This cover closes the base of a delivery robot and is also its lowest loading place.

- Datum: the floor under the middle of the drive axle; y to the rear.
- Carries 10 kg, for example a 300 × 200 mm box, loaded from either side. Spills must stay on it.
- Lies over a 6 mm steel plate: top z = 311, x ±206, y −185 to 216.
- Four supports with M4 threads, tops at z = 331: (±32, −170) and (±32, 194).
- Four posts, 40 × 20 mm, rise through it at (±70, −168) and (±70, 180). It is lowered over them.
- A cable duct with a 26 mm bore opens at (0, 182), z = 311.
- Column covers start at z = 335. Their faces toward the load are at y = −147 and 159. Another cover lies in front of y = −195.
- A laser scanner looks out all round below z = 280.
- 150 a year.

I let the steel plate carry the load. The cover has a sunk floor whose underside lies on the plate at z = 311, so 10 kg only squeezes 3 mm of ABS and doesn't bend it.

Round the floor stands a rim 20 mm high, to z = 334, which holds spills and passes 1 mm under the column covers. Its inner side leans 25 degrees from upright, so a cloth reaches the corners. The dish runs from y = −140 to 152, 7 mm inside the column faces, and is 380 mm wide at the top.

The whole lid draws in one direction, with 3 degrees of draft outside, so it is vacuum formed and then routed. The outer skirt ends at z = 280, at the edge of the scanner's view.

Post windows are 43 × 23 mm, 1.5 mm clear all round for lowering it. Four 5.5 mm screw holes and the 32 mm cable hole lie behind the rim, inside the columns.

The part in FreeCAD (millimetres):

```python
"""Base top."""

import math
import FreeCAD as App
import Part
from FreeCAD import Vector

SIDES = (1, -1)  # left, right
CLEARANCE = {2: 2.4, 3: 3.4, 4: 4.5, 5: 5.5, 6: 6.6}  # ISO 273 medium
WALL = 3
DRAFT = 3
DECK_Z = 251
DECK_T = 4
DECK_TOP = DECK_Z + DECK_T
BED_SPACER_L = 50
DUCT_Y = 182
DUCT_D = 32
BED_Z, PLATE_T = DECK_TOP + BED_SPACER_L, 6
BED_TOP = BED_Z + PLATE_T
CAP_Z0, CAP_Z1, CAP_X, CAP_Y, CAP_R = 280, 334, 215, (-194, 225), (45, 160)
DISH_X, DISH_Y, DISH_R, DISH_SLOPE, EDGE_R = 190, (-140, 152), (40, 100), 25, 7
CAP_SCREWS = [(s * 32, y) for s in SIDES for y in (-170, 194)]  # inside the two columns
POST_W = 40
POST_D = 20
POST_X = 70
POST_Y = (-168, 180)
POSTS = [(s * POST_X, y) for y in POST_Y for s in SIDES]


def tray_plan(x, y, radii, inset=0, z=0):
    """A rectangle with one radius at the front corners and another at the back."""
    x = x - inset
    y0, y1 = y[0] + inset, y[1] - inset
    f, b = radii[0] - inset, radii[1] - inset
    k = 1 - math.sqrt(0.5)

    def line(p, q):
        return Part.LineSegment(Vector(*p, z), Vector(*q, z)).toShape()

    def arc(p, m, q):
        return Part.Arc(Vector(*p, z), Vector(*m, z), Vector(*q, z)).toShape()

    return Part.Wire([
        line((-x + f, y0), (x - f, y0)),
        arc((x - f, y0), (x - k * f, y0 + k * f), (x, y0 + f)),
        line((x, y0 + f), (x, y1 - b)),
        arc((x, y1 - b), (x - k * b, y1 - k * b), (x - b, y1)),
        line((x - b, y1), (-x + b, y1)),
        arc((-x + b, y1), (-x + k * b, y1 - k * b), (-x, y1 - b)),
        line((-x, y1 - b), (-x, y0 + f)),
        arc((-x, y0 + f), (-x + k * f, y0 + k * f), (-x + f, y0)),
    ])


def panel(width, height, r):
    return Part.Face(tray_plan(width / 2, (-height / 2, height / 2), (r, r)))


def pierce(body, openings, z, reach):
    """Cuts round holes (x, y, diameter) through the body."""
    tools = [Part.makeCylinder(d / 2, 2 * reach, Vector(x, y, z - reach)) for x, y, d in openings]
    return body.cut(tools)


def holes(d, points):
    return [(x, y, d) for x, y in points]


def edges_at(body, z):
    return [e for e in body.Edges if abs(e.CenterOfMass.z - z) < 0.01]


def cap(plan, z0, z1, dish, floor, inset=0, past=0):
    """A drafted lid with a round edge and a sunk floor. With inset it is the room under that lid."""
    draft = math.tan(math.radians(DRAFT))
    bottom, top = z0 - past, z1 - inset
    low = inset - past * draft
    high = low + (top - bottom) * draft
    body = Part.makeLoft([tray_plan(*plan, low, bottom), tray_plan(*plan, high, top)], True, True)

    slope = math.radians(DISH_SLOPE)
    grown = inset * (1 / math.cos(slope) - math.tan(slope))
    depth = z1 - floor
    sunk = Part.makeLoft([
        tray_plan(*dish, depth * math.tan(slope) - grown, top - depth),
        tray_plan(*dish, -grown, top),
    ], True, True)
    body = body.cut(sunk)

    body = body.makeFillet(EDGE_R - WALL + inset, edges_at(body, floor - inset))
    return body.makeFillet(EDGE_R - inset, edges_at(body, top))


BASE_TOP = dict(plan=(CAP_X, CAP_Y, CAP_R), z0=CAP_Z0, z1=CAP_Z1, dish=(DISH_X, DISH_Y, DISH_R), floor=BED_TOP + WALL)
BASE_TOP_OPENINGS = holes(CLEARANCE[4] + 1, CAP_SCREWS) + holes(DUCT_D, [(0, DUCT_Y)])
POST_WINDOW = (POST_W + 3, POST_D + 3, 3.5)

part = cap(**BASE_TOP).cut(cap(**BASE_TOP, inset=WALL, past=1))
part = pierce(part, BASE_TOP_OPENINGS, BED_TOP, 40)
window = panel(*POST_WINDOW).extrude(Vector(0, 0, 40))
part = part.cut([window.translated(Vector(x, y, BED_TOP)) for x, y in POSTS])

result = part
Part.show(result)
```
